Background: a toy robot's claw plugs into its forearm, turns there by hand, and pulls out. z runs along the forearm from the point where it crosses the shoulder axis, leaning outboard at 56° to it; the xz plane holds both.

Requirements:
- Upper arm: a barrel round the shoulder axis, Ø30.6 at 6.5 mm inboard of the crossing, Ø36 at 6.5 mm outboard, Ø28 at 21.5 mm outboard, curved between; this part stands on it for good
- Two prongs rise from the barrel to z 32.8, on a Ø14.34 circle, at ±x, 10.2 mm apart and within 4.4 mm of the xz plane; between them a Ø4.4 pin rises to z 24.9 and carries the hollow end of the claw's peg
- Claw's peg: rigid, Ø10, enters at the wrist, z 35, to z 21.5; groove 0.5 mm deep with its holding edge at z 24 and a 40° flank toward the tip
- The claw stays where it is turned, and lets go at 15 to 30 N
- Holds a 20 g tool
- 120,000 a year

With a rigid peg, the forearm has to do the gripping. Two tongues hang from its lip, between the prongs, where the wall protects them. Each is 4.2 mm wide at its tip, 5.3 mm at its root, and 1.3 mm thick in the middle. Its inner face and its crest are flat, and it springs out 0.6 mm to let the peg pass, over about 9 mm. A tongue 1.1 mm thick and curved round the peg would meet it at the crest's edges and spring 0.68 mm, with its inner edges 1.06 mm from the neutral axis: 3 × 1.06 × 0.68 / 9² = 2.7 % strain. ABS yields at about 2.5 %, so such tongues would slacken when the claw is pulled out often. With a flat inner face the strain is greatest at the back, 0.75 mm from the neutral axis: 3 × 0.75 × 0.6 / 9² = 1.7 %. The back is curved like the wall behind it, as the edges of a flat one would touch the wall before the peg is through. The inner faces lie 5.1 mm from the forearm's axis, 5.2 mm at the root, and run up through the lip as two flats, so that the core can draw. With a friction of 0.5 the tongues let go at about 18 N. The wall behind stops it after about 1 mm, so a crooked claw can't snap it.

In the groove the tongues stay sprung by 0.1 mm. That friction holds the claw where the child leaves it.

The outside is a 17.6 mm tube whose lower end is cut to the barrel's curve. Inside, its bore of 14.4 mm fits over the prongs, and the cement works in shear along them and not only on the thin end. ABS suits cement, and at 1.7 % it suits springing too. The part is injection moulded, and the tongues form between two core pins, without slides.

CAD program (CadQuery, mm):

```python
"""Forearm."""

from math import radians, tan
import cadquery as cq

CORE_DRAFT = 0.6  # bores, bosses and ribs, degrees
SHUT_DRAFT = 3  # sides of the tongues, where steel shuts on steel, degrees
GEAR_PLAY = 0.2  # on the diameter, between the claw's peg and its bore
ARM_PIVOT = 61.5  # where the forearm's axis crosses the shoulder's
ARM_SPLAY = 34
HUB_D, HUB_INNER_D, HUB_OUTER_D, HUB_FROM, HUB_WIDEST, HUB_TO = 36, 30.6, 28, 55, 68, 83
FOREARM_D, WRIST = 17.6, 35
STUB_D = 14.4
WRIST_LIP = 2
PEG_D = 10
PEG_CATCH = 11
PEG_GROOVE = 0.5
PEG_FLANK = 40
TONGUE_W, TONGUE_T, TONGUE_END = 4.2, 1.25, 12.4
TONGUE_SPRING = 0.1  # each tongue is sprung so far by the groove's floor, and holds the wrist by friction


def lean(height, angle=CORE_DRAFT):
    """How far a drafted face leans over that height."""
    return abs(height) * tan(radians(angle))


def section(*points, plane="XZ"):
    """A closed outline through points; on XZ they are radius and height."""
    return cq.Workplane(plane).polyline(points).close()


def pin(diameter, tip, root, angle=CORE_DRAFT):
    """A boss or core pin on Z: that diameter at height tip, growing by its draft toward height root."""
    small, large = diameter / 2, diameter / 2 + lean(root - tip, angle)
    radii = (small, large) if tip < root else (large, small)
    return cq.Workplane(obj=cq.Solid.makeCone(*radii, abs(root - tip), cq.Vector(0, 0, min(tip, root))))


def finger_blades(width, tip, root, reach):
    """What is left of a sleeve when it is slit into two fingers, on +Y and -Y: that wide at height tip."""
    narrow, wide = width / 2, width / 2 + lean(root - tip, SHUT_DRAFT)
    return section((-narrow, tip), (narrow, tip), (wide, root), (-wide, root)).extrude(reach, both=True)


def hub_barrel():
    widest = cq.Vector(HUB_D / 2, 0, HUB_WIDEST)
    low, high = cq.Vector(HUB_INNER_D / 2, 0, HUB_FROM), cq.Vector(HUB_OUTER_D / 2, 0, HUB_TO)
    axis_low, axis_high = cq.Vector(0, 0, HUB_FROM), cq.Vector(0, 0, HUB_TO)
    profile = cq.Wire.assembleEdges([
        cq.Edge.makeTangentArc(widest, cq.Vector(-0.02, 0, -1), low),
        cq.Edge.makeLine(low, axis_low),
        cq.Edge.makeLine(axis_low, axis_high),
        cq.Edge.makeLine(axis_high, high),
        cq.Edge.makeTangentArc(widest, cq.Vector(-0.02, 0, 1), high),
    ])
    barrel = cq.Workplane("XZ").add(profile).toPending().revolve(360, (0, 0, 0), (0, 1, 0))
    return barrel.rotate((0, 0, 0), (0, 0, 1), 180)


WRIST_BORE = PEG_D + GEAR_PLAY
TONGUE_ROOT = WRIST - WRIST_LIP


def tongue_blades():
    return finger_blades(TONGUE_W, WRIST - TONGUE_END, TONGUE_ROOT, STUB_D)


def tongues():
    """They hang from the forearm's lip, inside its wall, which also stops them before they are bent too far.
    Inner faces and crests are flat, to keep the strain low; the backs are curved like the wall, to have room to spring."""
    r, crest, catch, end = WRIST_BORE / 2, PEG_D / 2 - PEG_GROOVE - TONGUE_SPRING, WRIST - PEG_CATCH + 0.1, WRIST - TONGUE_END
    flank = (r - crest) / tan(radians(PEG_FLANK))
    return (
        section((r + 0.1, TONGUE_ROOT), (r, catch + 2.2), (crest, catch + 0.6), (crest, catch), (r, catch - flank), (r + 0.05, end),
                (STUB_D / 2, end), (STUB_D / 2, TONGUE_ROOT), plane="YZ")
        .extrude(TONGUE_W, both=True)
        .mirror("XZ", union=True)
        .intersect(tongue_blades())
        .intersect(pin(2 * (r + TONGUE_T), end, TONGUE_ROOT, 1))
    )


def make_forearm():
    r, room, flat = WRIST_BORE / 2 + 0.08, STUB_D / 2, WRIST_BORE / 2 + 0.1
    # the hub, seen from the forearm
    hub = hub_barrel().translate((0, 0, -ARM_PIVOT)).rotate((0, 0, 0), (0, 1, 0), ARM_SPLAY - 90)
    bore = section((0, 0), (room + lean(TONGUE_ROOT), 0), (room, TONGUE_ROOT), (r, TONGUE_ROOT), (r, WRIST - 0.6),
                   (r + 0.6, WRIST), (0, WRIST)).revolve(360, (0, 0, 0), (0, 1, 0))
    # flats in the lip, through which the core of the tongues' inner faces draws
    flats = section((flat, TONGUE_ROOT), (flat + 0.02, WRIST), (-flat - 0.02, WRIST), (-flat, TONGUE_ROOT),
                    plane="YZ").extrude(TONGUE_W / 2 + 0.7, both=True)
    return (
        pin(FOREARM_D - 2 * lean(WRIST - HUB_D / 4), HUB_D / 4, WRIST)
        .cut(hub)
        .cut(bore)
        .cut(flats)
        .union(tongues())
    )


result = make_forearm()
```
